The left wall of a two-door cabinet carries three shelves at 100 N each and the door's hinges, where a child on the door pulls the outer edge forward with 200 N. Take heights from its lower end and depths from the carcass front. Top and bottom panels, 860 mm apart and 440 deep, have 8.1 mm holes, 13 mm deep, at depths 50, 160, 280 and 390, set 9.5 mm outside the wall's inner face, for 8 × 30 dowels. Eight shelf runners are centred at heights 114 to 758 in steps of 92, with screw holes at depths 72 and 388. Hinge screws sit at heights 31, 65, 795 and 829, also 9.5 mm outside the inner face. A 6 mm front strip has a 6 × 4 tongue; the 9 mm back laps 11.5 mm over the wall, with holes 6 mm out at heights 160, 430 and 700. All screws are 3 mm wood screws: 25 long through the 10 mm runners and through the back, 30 long from the carcass front at the hinges. Yearly need: 200.

Everything meets on this panel, so the holes must not run into each other. It is 19 mm oak-veneered plywood, 860 × 434 mm, routed from sheet, with the end holes bored in a jig.

- **Runners:** sixteen 2.1 mm pilots, 16 deep, stop 3 mm short of the outer face.
- **Ends:** four 8.1 mm dowel holes in each, 19 deep, at mid-thickness.
- **Hinges:** four pilots start at the bottom of the front groove and run 20 mm into the board. The hinge screws then hold in the panel and not only in its front strip. The 200 N acts at the outer edge and the screws sit half-way across, so the hinge pries and each of its two screws takes about 200 N.
- **Back:** a rebate 9 wide and 12 deep leaves 7 mm of panel to hide the back's edge, with three pilots for its screws.

The front groove is 6.2 × 4.5 mm for the strip's tongue.

The part in FreeCAD (millimetres):

```python
"""Left side. Its inner face lies on z = 0; x runs down from mid-height, y back from the carcass front."""

import FreeCAD as App
import Part
from FreeCAD import Vector

LEFT, RIGHT = HANDS = -1, 1
PLAY = 0.2
DEPTH = 440
HEIGHT = 1270
BASE_H = 372
PANEL, LIPPING = 19, 6
TONGUE_T = 6
GROOVE = 4.5
BACK_T, REBATE = 9, 12
INNER_H, INNER_D = HEIGHT - BASE_H - 2 * PANEL, DEPTH - BACK_T
MID_Z = (BASE_H + HEIGHT) / 2
DOWEL_L = 30
DOWEL_IN = 12
DOWEL_HOLE = 8.1
EDGE_BORE = DOWEL_L - DOWEL_IN + 1
DOWEL_Y = 50, 160, 280, 390
PILOT = 2.1
FACE_PILOT = 16
EDGE_PILOT = 20
BACK_SCREW_Z = (-270, 0, 270)
RUNNER_H = 14
RUNNER_Y = 50
LEVELS, PITCH, FIRST_LEVEL = 8, 92, 512
RUNNER_L = INNER_D - RUNNER_Y - 1
RUNNER_MID = RUNNER_Y + RUNNER_L / 2
RUNNER_HOLES = 22 - RUNNER_L / 2, RUNNER_L / 2 - 42  # from the runner's middle, toward the back
RUNNER_Z = [FIRST_LEVEL + k * PITCH - RUNNER_H / 2 - MID_Z for k in range(LEVELS)]  # from mid-height
HINGE_Z = (-382, 382)
LEAF_SCREW_Z = (-17, 17)
HINGE_SCREW_Z = [z + dz for z in HINGE_Z for dz in LEAF_SCREW_Z]
SIDE_HINGE_HOLES = [Vector(z, LIPPING + GROOVE, -PANEL / 2) for z in HINGE_SCREW_Z]


def bore(points, direction, d, depth):
    """Drills for holes that start at the points and run along the direction."""
    return [Part.makeCylinder(d / 2, depth, point, direction) for point in points]


def panel(length, depth):
    board = Part.makeBox(length, depth - LIPPING, PANEL, Vector(-length / 2, LIPPING, -PANEL))
    groove_w = TONGUE_T + PLAY
    groove = Part.makeBox(length, GROOVE, groove_w, Vector(-length / 2, LIPPING, -(PANEL + groove_w) / 2))
    return board.cut(groove)


def rebated_panel(length, screws):
    rebate = Part.makeBox(length, BACK_T, REBATE, Vector(-length / 2, INNER_D, -REBATE))
    points = [Vector(x, INNER_D, -REBATE / 2) for x in screws]
    back_screws = bore(points, Vector(0, -1, 0), PILOT, EDGE_PILOT)
    return panel(length, DEPTH).cut(rebate).cut(back_screws)


def runner_holes(hand):
    return [Vector(hand * z, RUNNER_MID - hand * x, 0) for z in RUNNER_Z for x in RUNNER_HOLES]


def bore_ends(board):
    for end in HANDS:
        points = [Vector(end * INNER_H / 2, y, -PANEL / 2) for y in DOWEL_Y]
        board = board.cut(bore(points, Vector(-end, 0, 0), DOWEL_HOLE, EDGE_BORE))
    return board


hand = LEFT

side = rebated_panel(INNER_H, BACK_SCREW_Z)
side = side.cut(bore(runner_holes(hand), Vector(0, 0, -1), PILOT, FACE_PILOT))
side = bore_ends(side)
side = side.cut(bore(SIDE_HINGE_HOLES, Vector(0, 1, 0), PILOT, EDGE_PILOT))

result = side
Part.show(result)
```
